- A fixed axle for a free-running track wheel on a 69 kg robot.
- Datum: the face of the plate that carries it. The plate has a 20 mm hole, 10 mm deep, and four M5 threads on a 38 mm circle.
- The wheel's hub has two bearings of 20 mm bore. Their inner rings and spacer fill 14 to 46 mm from the datum, and a 2 mm washer follows.
- A 5 mm detent pin across the axle keeps the wheel on. The wheel must come off by hand in the field.
- Loads: 2 kN radial, 27 mm from the datum (a drop on one wheel), together with 350 N sideways at the ground, 140 mm below the axis.
- The track's outer edge lies at 76 mm; stay inside it.
- Mud and water. Low mass matters.
- Yearly need: 1,200.

The worst section is where the journal begins, 14 mm from the plate. The moment there is 2000 × 13 + 350 × 140 = 75 N m.

I turn the axle from 7075-T6 bar with a 13 mm bore right through to save mass. A 19.98 mm journal with that bore has a section modulus of 643 mm³, so the stress is 117 MPa, about a quarter of the alloy's yield.

A 50 mm flange, 6 mm thick, takes the four screws, and a 4 mm spigot centres it in the plate. Behind the bearings the shaft thickens to 23.4 mm, which gives the inner ring its shoulder at 14 mm.

The journal is slightly under 20 mm, so the hub slides off by hand. The pin's 5.1 mm hole lies at 50.6 mm, just outside the washer, and the axle ends at 62 mm. The holes are drilled in a jig.

CAD program (CadQuery, mm):

```python
"""Stub axle; the face of the plate that carries it lies at z = 78, and +Z points outward."""

import cadquery as cq

STUB_PCD = 38
HUB_Z, PIN_Z, AXLE_END = (92, 124), 128.6, 140
BEAM_FACE = 68
PLATE_T = 10
CLEAR = {2: 2.4, 3: 3.4, 4: 4.5, 5: 5.5, 6: 6.6, 8: 9}

PLATE_FACE = BEAM_FACE + PLATE_T


def make_stub_axle():
    # outline of (radius, z), with its broken corners drawn in
    outline = [
        (6.5, PLATE_FACE - 4),
        (9.97 - 0.5, PLATE_FACE - 4),
        (9.97, PLATE_FACE - 4 + 0.5),
        (9.97, PLATE_FACE),
        (25, PLATE_FACE),
        (25, PLATE_FACE + 6 - 0.5),
        (25 - 0.5, PLATE_FACE + 6),
        (11.7, PLATE_FACE + 6),
        (11.7, HUB_Z[0]),
        (9.99, HUB_Z[0]),
        (9.99, AXLE_END - 1),
        (9.99 - 1, AXLE_END),
        (6.5 + 0.5, AXLE_END),
        (6.5, AXLE_END - 0.5),
    ]
    body = cq.Workplane("XZ").polyline(outline).close().revolve(360, (0, 0), (0, 1))

    screw_holes = (
        cq.Workplane("XY", origin=(0, 0, PLATE_FACE))
        .polarArray(STUB_PCD / 2, 45, 360, 4)
        .circle(CLEAR[5] / 2)
        .extrude(6)
    )
    pin_hole = cq.Workplane("XZ", origin=(0, 0, PIN_Z)).circle(5.1 / 2).extrude(10, both=True)
    return body.cut(screw_holes).cut(pin_hole)


result = make_stub_axle()
```
